Back half of a toy robot's round head. Closing it traps the neck and both ears. Datum: head's centre, on the seam; x across, y up.

- Front half's seam: an ellipse 74 wide and 69.6 high, cut flat at x = ±33.3. Its inner edge has a step, 0.92 in from the outside and 1.45 deep.
- Front's screw bosses, for 2.6 x 8 screws from behind: (0, 26), ending 10 ahead of the seam; (±28.6, -15.5), ending at the seam.
- Neck: 12 wide, reaching 5 behind the seam, with a wider flange on top. The slot under the flange runs from y = -31.35 to -28.9.
- The torso's top rises beside the neck: the head's edge is at y = -31.2 to x = 8.5, -28.9 at 17 and -25.2 at 27.
- Ears: a 13.4 square foot at y = 0 on each flat, half in this piece; its lugs grip a wall of up to 2.3.
- 850 mm drop, 60,000 a year.

Neck and ears each grip a wall in a slot of 2.3 to 2.45 mm, so the shell is 2 mm thick all over. It is moulded in ABS, which takes knocks and gives a glossy face.

The shape continues the front's ellipse into a half spheroid, 34.8 mm deep. Notches in the seam take half of the neck and half of each ear's foot. Once the halves close, neither can come out or turn.

A lip, 0.9 mm thick and 1.3 mm high, enters the front's step and lines up the seam. It is left out beside the lower screws, where their bosses need the room.

The screws sit in deep wells with 1.6 mm floors, so 6.4 mm of thread reaches the front. The upper well's tube runs 10 mm past the seam to meet its boss. The lower wells break out through the curved side. There I open them outwards, as their wall would otherwise end in a feather edge.

The part in CadQuery (millimetres):

```python
"""Head rear."""

import math
import cadquery as cq

WALL = 2.0  # outer shells
DRAFT = 1.0
FINE_DRAFT = 0.6  # ribs, bosses and bores
NOTCH_DRAFT = 3  # notches in a seam, where steel shuts on steel
PLAY = 0.15  # between a moulding and its seat
LIP_FROM, LIP_THICK, LIP_HIGH = 1.0, 0.9, 1.3  # the lip of a seam, from the outer face
CLEAR_D = 2.9
WELL_D, WELL_TUBE_D, WELL_FLOOR = 5.4, 7.8, 1.6
NECK_Z, SADDLE = 105.8, [(8.5, 0), (17, 2.3), (27, 6)]  # the seat of the head: half width, and height over the neck
NECK_HALF = 6
NECK_DEEP = 5
FOOT_W = 13.4
HEAD_Z, HEAD_HALF, HEAD_R, EAR_X = 137, 37, 34.8, 33.3
HEAD_SCREWS, WELL_MOUTH = [(0, 26, 10), (28.6, -15.5, 0), (-28.6, -15.5, 0)], 4


def bearing(a, b):
    """Direction from a to b, in degrees."""
    return math.degrees(math.atan2(b[1] - a[1], b[0] - a[0]))


def slab(x0, x1, y0, y1, z0, z1, draft):
    """A block standing from z0 to z1 and narrowing toward z1 by the draft."""
    return (
        cq.Workplane("XY", origin=(0, 0, z0))
        .center((x0 + x1) / 2, (y0 + y1) / 2)
        .rect(x1 - x0, y1 - y0)
        .extrude(z1 - z0, taper=draft)
    )


def post(at, d, z0, z1, draft=0.0):
    """A round post of diameter d at z0, narrowing toward z1 by the draft."""
    base, high = cq.Vector(*at, z0), z1 - z0
    if not draft:
        return cq.Workplane(obj=cq.Solid.makeCylinder(d / 2, high, base))
    return cq.Workplane(obj=cq.Solid.makeCone(d / 2, d / 2 - high * math.tan(math.radians(draft)), high, base))


def spheroid(along, across, cut=0.98):
    """A spheroid about x, without its poles, and its seam at -z."""
    angle = math.acos(cut)
    return (
        cq.Workplane("XZ")
        .moveTo(-along * cut, 0)
        .lineTo(-along * cut, -across * math.sin(angle))
        .ellipseArc(along, across, 180 + math.degrees(angle), 360 - math.degrees(angle))
        .lineTo(along * cut, 0)
        .close()
        .revolve(360, (0, 0, 0), (1, 0, 0))
    )


def seam(half, longest=15):
    """The outline of a half shell's seam, in lines and arcs."""
    runs = []
    for edge in half.faces("<Z").val().outerWire().Edges():
        start = edge.startPoint()
        ends = sorted((v.Center() for v in edge.Vertices()), key=lambda p: (p - start).Length)
        ends = [cq.Vector(p.x, p.y, 0) for p in ends]
        if edge.geomType() == "LINE" or edge.Length() < WALL:
            runs.append(cq.Edge.makeLine(*ends))
        else:
            arcs = math.ceil(edge.Length() / longest)
            inner = [edge.positionAt(k / (2 * arcs)) for k in range(1, 2 * arcs)]
            points = [ends[0], *(cq.Vector(p.x, p.y, 0) for p in inner), ends[1]]
            runs += [cq.Edge.makeThreePointArc(*points[2 * k : 2 * k + 3]) for k in range(arcs)]
    return cq.Wire.assembleEdges(runs)


def lip(outline):
    """The strip along a half shell's seam that stands out below it."""
    rims = [*outline.offset2D(-LIP_FROM), *outline.offset2D(-LIP_FROM - LIP_THICK)]
    return cq.Workplane("XY").newObject(rims).toPending().extrude(-LIP_HIGH)


def well_tube(at, z0, z1=40):
    return post(at, WELL_TUBE_D, z0, z1, -FINE_DRAFT)


def well(at, z0, z1=40, floor=WELL_FLOOR):
    """The hole in a well's tube: room for the screw's head, and its hole through the floor at z0."""
    return post(at, WELL_D, z0 + floor, z1, -FINE_DRAFT).union(post(at, CLEAR_D, z0, z1))


def saddle(lift):
    """The line along which head and torso meet, raised by lift."""
    return [(x, NECK_Z + z + lift * (1.05 if z else 1)) for x, z in SADDLE]


def head_body(inset=0.0):
    seat = [(x, z - HEAD_Z) for x, z in saddle(inset)]
    side = [*seat, (EAR_X - inset, seat[-1][1]), (EAR_X - inset, HEAD_R + 5)]
    block = (
        cq.Workplane("XY")
        .polyline([*side, *((-x, y) for x, y in side[::-1])])
        .close()
        .extrude(HEAD_R + 5, taper=FINE_DRAFT)
    )
    return spheroid(HEAD_HALF - inset, HEAD_R - inset).intersect(block)


def head_openings():
    """The notches in the seam for the neck and for half of each ear's foot."""
    neck = slab(-NECK_HALF - 0.2, NECK_HALF + 0.2, -HEAD_R - 1, NECK_Z - HEAD_Z + WALL + 0.7, -2, NECK_DEEP + PLAY, NOTCH_DRAFT)
    half = FOOT_W / 2 + 0.4
    feet = [
        slab(x - WALL - 1, x + WALL + 1, -half, half, -2, FOOT_W / 2 + PLAY, NOTCH_DRAFT)
        for x in (EAR_X, -EAR_X)
    ]
    return [neck, *feet]


def head_boss_room(grow):
    """The lip is left out beside the lower screws."""
    return [post((x, y), WELL_TUBE_D + 3 + grow, -3, 3) for x, y, meet in HEAD_SCREWS if not meet]


def head_well_mouths():
    """The lower wells open outward where their wall would end in a feather edge."""
    half = WELL_D / 2 - 0.4
    return [
        slab(0, WELL_D, -half, half, WELL_MOUTH, HEAD_R, -DRAFT)
        .rotate((0, 0, 0), (0, 0, 1), bearing((0, 0), (x, y)))
        .translate((x, y, 0))
        for x, y, meet in HEAD_SCREWS
        if not meet
    ]


room = head_body(WALL)
for x, y, meet in HEAD_SCREWS:
    room = room.cut(well_tube((x, y), -meet))

body = head_body()
rim = lip(seam(body))
for boss in head_boss_room(0.6):
    rim = rim.cut(boss)

rear = body.cut(room)
for x, y, meet in HEAD_SCREWS:
    if meet:
        rear = rear.union(well_tube((x, y), -meet, 0))
rear = rear.union(rim)
for opening in head_openings():
    rear = rear.cut(opening)
for x, y, meet in HEAD_SCREWS:
    rear = rear.cut(well((x, y), -meet))
for mouth in head_well_mouths():
    rear = rear.cut(mouth)

result = rear
```
